We need the lengthwise member that ties together the two axle structures of a 100 kg outdoor robot and carries its upper body. Measure from the middle of the vehicle, along its length.

The member passes through four upright steel plates, each 4 mm thick, centred at ±251 and ±335 mm. Their windows are 25.4 mm square with 2 mm corners, and the member is welded into them. Cross members 25 mm wide lie on its flat top, centred at ±150 and ±400 mm, and are welded down.

The main load is a person sitting in the middle of the tail, which puts 400 N on the member at 400 mm. Allow for jolts of three times that. Wheel spray reaches it, and the whole frame is coated after welding. There is free room to 440 mm each way. We use 240 a year.

The windows and the flat seats for the cross members call for a 25 mm square section, and the welds to steel plates call for mild steel. A square tube in S235 is stock material and only needs sawing.

The free end sets the wall. From the outer plate's face at 337 mm to the load at 400 mm is 63 mm, so 400 N gives 25 N·m. With its rounded corners, a wall of 1.5 mm has a section modulus of about 970 mm³, which makes 26 MPa, or 78 MPa in a threefold jolt. S235 yields at 235, so a thicker wall would only add mass.

The length is 830 mm. That carries the tube 2.5 mm past the outer edge of each end cross member, which leaves a ledge for the weld. There are no holes, so spray can enter only at the two open ends. These can be waxed inside and plugged after coating.

The part in CadQuery (millimetres):

```python
"""Mid rail."""

import cadquery as cq

TUBE, TUBE_WALL, LIGHT_WALL, TUBE_R = 25, 2, 1.5, 3  # the mid rail has the light wall
RAIL_X = 415


def tube(length, wall=TUBE_WALL):
    """Square tube along x, with its underside on z = 0."""
    bore = TUBE - 2 * wall
    outer = cq.Workplane("YZ").rect(TUBE, TUBE).extrude(length / 2, both=True).edges("|X").fillet(TUBE_R)
    inner = cq.Workplane("YZ").rect(bore, bore).extrude(length / 2, both=True).edges("|X").fillet(TUBE_R - wall)
    return outer.cut(inner).translate((0, 0, TUBE / 2))


def make_mid_rail():
    return tube(2 * RAIL_X, LIGHT_WALL)


result = make_mid_rail()
```
